- Closes the front of a drone's battery bay and stops the pack from sliding forward.
- Datum: the deck's top, at the bay's centre.
- Side walls: inner faces 167 mm apart, flat from 3 mm above the deck. Each has two 3.4 mm holes, 92.5 mm ahead of the centre, 20 and 92 mm up.
- Pack: 150 mm wide, 105 mm high, front face 100.5 mm ahead of the centre, edges rounded to 6 mm. It needs about 1 mm of play and moving air.
- Load: 130 N forward, when the 4.3 kg pack is braked at 3 g.
- Outdoors, and light.
- 50 a year.

Sheet metal suits a wall with two fixing faces, and 50 a year needs no tool. I cut it from 1.5 mm 5052 and fold a 16 mm flange back at each side. The flanges lie against the side walls and take two M3 screws each.

The wall's inner face stands 101.5 mm ahead of the centre, which gives the pack its 1 mm. It starts 3 mm above the deck, where the side walls become flat, and ends at 108 mm.

Four windows, each parted by a 5 mm diagonal, let air through. Three level bars, 7 mm high, carry the load across. The pack is stiff and its flat face ends 69 mm from the middle, so it bears near the flanges: 65 N x 14.5 mm on 7.9 mm³ is about 120 MPa. The sheet yields at about 190.

The model, in FreeCAD:

```python
"""Bay front. z = 0 is the deck's top; y = 0 is the wall's outer face, 103 mm ahead of the bay's centre, and +y points back into the bay."""

import math
import FreeCAD as App
import Part
from FreeCAD import Vector

CLEAR = {2: 2.4, 3: 3.4, 4: 4.5, 5: 5.5}
SHEET, BEND_R = 1.5, 1.5
CAGE_X = 85
CAGE_Y = 100
CAGE_H = 108
CAGE_BAR = 7
CAGE_FLANGE = 16
CAGE_BOLT_Y = -92.5
CAGE_BOLTS = (20, 92)


def bent_block(half, y, radius):
    """A block from y back to the flanges' ends, with its two front upright edges rounded."""
    block = Part.makeBox(2 * half, CAGE_FLANGE - y, CAGE_H - FRONT_LIFT, Vector(-half, y, FRONT_LIFT))
    bends = [e for e in block.Edges if e.BoundBox.ZLength > 1 and abs(e.CenterOfMass.y - y) < 0.01]
    return block.makeFillet(radius, bends)


def truss_windows(bays):
    """A window in each bay (from, to, low, high, rising), parted into two triangles by a diagonal bar."""
    windows = []
    for x0, x1, z0, z1, rising in bays:
        width, height = x1 - x0, z1 - z0
        # share of each side that the diagonal bar leaves open
        share = 1 - (CAGE_BAR - 2) / 2 * math.hypot(width, height) / (width * height)
        if rising > 0:
            corners = [(x1, z0, -1, 1), (x0, z1, 1, -1)]
        else:
            corners = [(x0, z0, 1, 1), (x1, z1, -1, -1)]
        for cx, cz, dx, dz in corners:
            corner = Vector(cx, 0, cz)
            along = corner + Vector(dx * share * width, 0, 0)
            up = corner + Vector(0, 0, dz * share * height)
            window = Part.Face(Part.makePolygon([corner, along, up, corner])).extrude(Vector(0, SHEET, 0))
            windows.append(window.makeFillet(2, [e for e in window.Edges if e.BoundBox.YLength > SHEET / 2]))
    return windows


FRONT_HALF = CAGE_X - SHEET
FRONT_LIFT = BEND_R + SHEET


def front_openings():
    """Windows of the bay's front, as (x, z)."""
    end, post, middle = FRONT_HALF - CAGE_BAR - 2, CAGE_BAR / 2, CAGE_H / 2
    return truss_windows([(-end, -post, CAGE_BAR + 3, middle - post, -1), (post, end, CAGE_BAR + 3, middle - post, 1),
                          (-end, -post, middle + post, CAGE_H - CAGE_BAR, -1), (post, end, middle + post, CAGE_H - CAGE_BAR, 1)])


FRONT_Y = -CAGE_Y - BEND_R - SHEET

front = bent_block(FRONT_HALF, 0, BEND_R + SHEET).cut(bent_block(FRONT_HALF - SHEET, SHEET, BEND_R))
front = front.cut(front_openings())
for z in CAGE_BOLTS:
    front = front.cut(Part.makeCylinder(CLEAR[3] / 2, 2 * CAGE_X, Vector(-CAGE_X, CAGE_BOLT_Y - FRONT_Y, z), Vector(1, 0, 0)))

result = front
Part.show(result)
```
